A compact gearbox has two planetary stages in line, and the same sun gear should serve both. In each stage three planets of 21 teeth, module 0.8 and 8 mm wide, run on a 40.8 mm circle. The member that drives the sun lies beside them: it offers 6 mm of length, and its end is 0.8 mm from the planets. A hollow shaft of 16.9 mm passes right through the sun at another speed and must not touch it. The second stage is the harder one, with 32 N m on the sun at peak. With two in each unit, we need 1,200 a year; they run in grease.

Planet centres at 20.4 mm and 21 teeth leave a 24 mm sun with 30 teeth. At peak each mesh carries 32 / 0.012 / 3 = about 890 N on a tooth 8 mm wide and 0.8 mm in module. That calls for hard flanks, so the gear is hobbed from 16MnCr5 and case hardened.

The teeth run the full 14.5 mm. Eight millimetres mesh with the planets, and most of the rest sits in a toothed socket of the driving member. One hobbing cut thus makes both the gear and its coupling, with no key to weaken a thin wall. Retaining compound in the socket holds it endways.

The bore is ground to 17.2 mm after hardening, 0.15 mm clear of the shaft all round. Between bore and tooth root 2.4 mm of steel remains.

CAD program (CadQuery, mm):

```python
"""Sun gear."""

import math
import cadquery as cq


def polar(radius, angle):
    return radius * math.cos(math.radians(angle)), radius * math.sin(math.radians(angle))


EDGE = 0.3  # chamfer of turned edges
PRESSURE_ANGLE = 20
MODULE = 0.8
SUN_TEETH = 30
BACKLASH = 0.05
SUN_L = 14.5
SUN_D = MODULE * (SUN_TEETH + 2)
SUN_BORE = 17.2


def flank(module, teeth, backlash, addendum=1, dedendum=1.25, angle=PRESSURE_ANGLE):
    """Radius and half angle of an involute tooth at its root, middle and tip; its flank is the arc through them."""
    alpha, pitch = math.radians(angle), module * teeth / 2
    half = (module * math.pi / 2 - backlash) / (2 * pitch) + math.tan(alpha) - alpha
    radii = [pitch + module * h for h in (-dedendum, min(0, addendum - 0.5), addendum)]
    rolls = [math.sqrt(max(r / pitch / math.cos(alpha), 1) ** 2 - 1) for r in radii]
    return [(r, math.degrees(half - t + math.atan(t))) for r, t in zip(radii, rolls)]


def toothed(side, teeth):
    """A wheel's outline from one flank; a tooth stands on +X."""
    step = 360 / teeth
    (root, wide), (middle, mean), (tip, narrow) = side
    outline = cq.Workplane("XY").moveTo(*polar(root, -wide))
    for at in (k * step for k in range(teeth)):
        outline = (
            outline
            .threePointArc(polar(middle, at - mean), polar(tip, at - narrow))
            .threePointArc(polar(tip, at), polar(tip, at + narrow))
            .threePointArc(polar(middle, at + mean), polar(root, at + wide))
            .threePointArc(polar(root, at + step / 2), polar(root, at + step - wide))
        )
    return outline.close()


blank = (
    cq.Workplane("XY")
    .circle(SUN_D / 2)
    .circle(SUN_BORE / 2)
    .extrude(SUN_L)
    .edges("%CIRCLE")
    .chamfer(EDGE)
)

# the teeth run out past the blank, whose rim forms their tips
teeth = toothed(flank(MODULE, SUN_TEETH, BACKLASH, addendum=1.1), SUN_TEETH).extrude(SUN_L)

result = blank.intersect(teeth)
```
